This is the upright between a manipulator's swivel and its tilting vacuum tool. Heights are measured down from the underside of the top flange; the tool points along +x.

- Top: welded under a 12 mm flange.
- Bottom: welded to a bearing hub, 79 mm outside, lying along x with its axis at 856 mm.
- An axle, 34.8 mm in diameter, passes through along x at 743.5 mm and is welded in. The gear wheel on it turns 50 mm from the post's axis, on the -x side.
- A handle pad, 76 x 104 mm, is welded on the -x side, centred at 557 mm. The tips of its four M8 screws, at ±22 and ±41 mm, come 2 mm through.
- Hose clips (M4) and guards (M5) screw to the y sides.
- Load: tool and panel, 450 N, with 304 N·m in the x plane.
- 60 a year.

Nearly everything on this post wants a flat face, so square tube beats pipe. S235 tube, 80 x 80 x 5 mm, takes the 76 mm pad and leaves 10 mm to the gear wheel.

Above the hub, the weakest section is at the axle, where 35 mm is bored out of both walls that carry the bending. With about 21 cm³ left, 304 N·m gives 14 MPa, even before the welded axle helps. Stiffness matters more: over its length the post's end tips about 0.05°, a millimetre or so at the far end of a long panel.

The tube is sawn to 835 mm. Its foot ends 21 mm above the hub's axis and is notched to 79 mm, so two walls saddle the hub and can be welded along the arc. Clip and guard threads are M4 and M5, small enough to hold in a 5 mm wall. Four 9 mm holes behind the pad let the screw tips through.

The model, in CadQuery:

```python
"""Post. z = 0 is the top flange's upper face, 12 mm above the underside that heights are measured from; z points up."""

import cadquery as cq

POST_L = 868  # top flange's upper face to the hub's axis
CLEAR = {4: 4.5, 5: 5.5, 6: 6.6, 8: 9, 10: 11, 12: 13.5, 16: 17.5}  # ISO 273 medium
TUBE, TUBE_WALL, TUBE_R = 80, 5, 8
SWIVEL_FLANGE_T = 12
TILT_HUB_D = 79
POST_NOTCH_BACK = 21
MODULE = 3
WHEEL_TEETH = 53
PINION_TEETH = 22
AXLE_D = 35
WHEEL_Z = -POST_L + MODULE * (WHEEL_TEETH + PINION_TEETH) / 2
TAB_SCREW_X = -27
TAB_Z = -32
SHIELD_SCREWS = [(x, 119) for x in (-22, 8)]
HANDLE_ARM_Z = -569
FOOT_BOLTS = (22, 41)
POST_CLIP_ZS = (-98, -339)
POST_LOW_CLIP_Z = -708
SIDES = (-1, 1)


def four(x, y=None):
    return [(sx * x, sy * (y or x)) for sx in SIDES for sy in SIDES]


def box_section(width, height, wall, radius):
    outer = cq.Sketch().rect(width, height).vertices().fillet(radius).reset()
    inner = cq.Sketch().rect(width - 2 * wall, height - 2 * wall).vertices().fillet(radius - wall).reset()
    return outer.face(inner, mode="s")


CLIP_TAPS = [(0, z) for z in (*POST_CLIP_ZS, POST_LOW_CLIP_Z)]
TAB_TAP = (TAB_SCREW_X, WHEEL_Z + TAB_Z)
SHIELD_TAPS = [(x, WHEEL_Z + z) for x, z in SHIELD_SCREWS]
POST_RELIEFS = [(y, HANDLE_ARM_Z + z) for y, z in four(*FOOT_BOLTS)]

foot = POST_NOTCH_BACK - POST_L
depth = TUBE_WALL + 3
front = cq.Workplane("XZ", origin=(0, -TUBE / 2, 0))
back = cq.Workplane("XZ", origin=(0, TUBE / 2, 0))
left = cq.Workplane("YZ", origin=(-TUBE / 2, 0, 0))

tube = (
    cq.Workplane("XY", origin=(0, 0, foot))
    .placeSketch(box_section(TUBE, TUBE, TUBE_WALL, TUBE_R))
    .extrude(-foot - SWIVEL_FLANGE_T)
)
tube = tube.cut(cq.Workplane("YZ").center(0, -POST_L).circle(TILT_HUB_D / 2).extrude(TUBE, both=True))
tube = tube.cut(cq.Workplane("YZ").center(0, WHEEL_Z).circle(AXLE_D / 2).extrude(TUBE, both=True))
tube = tube.cut(front.pushPoints(CLIP_TAPS).circle(4 / 2).extrude(-depth))
tube = tube.cut(front.pushPoints([TAB_TAP]).circle(5 / 2).extrude(-depth))
tube = tube.cut(back.pushPoints([TAB_TAP] + SHIELD_TAPS).circle(5 / 2).extrude(depth))
tube = tube.cut(left.pushPoints(POST_RELIEFS).circle(CLEAR[8] / 2).extrude(depth))

result = tube
```
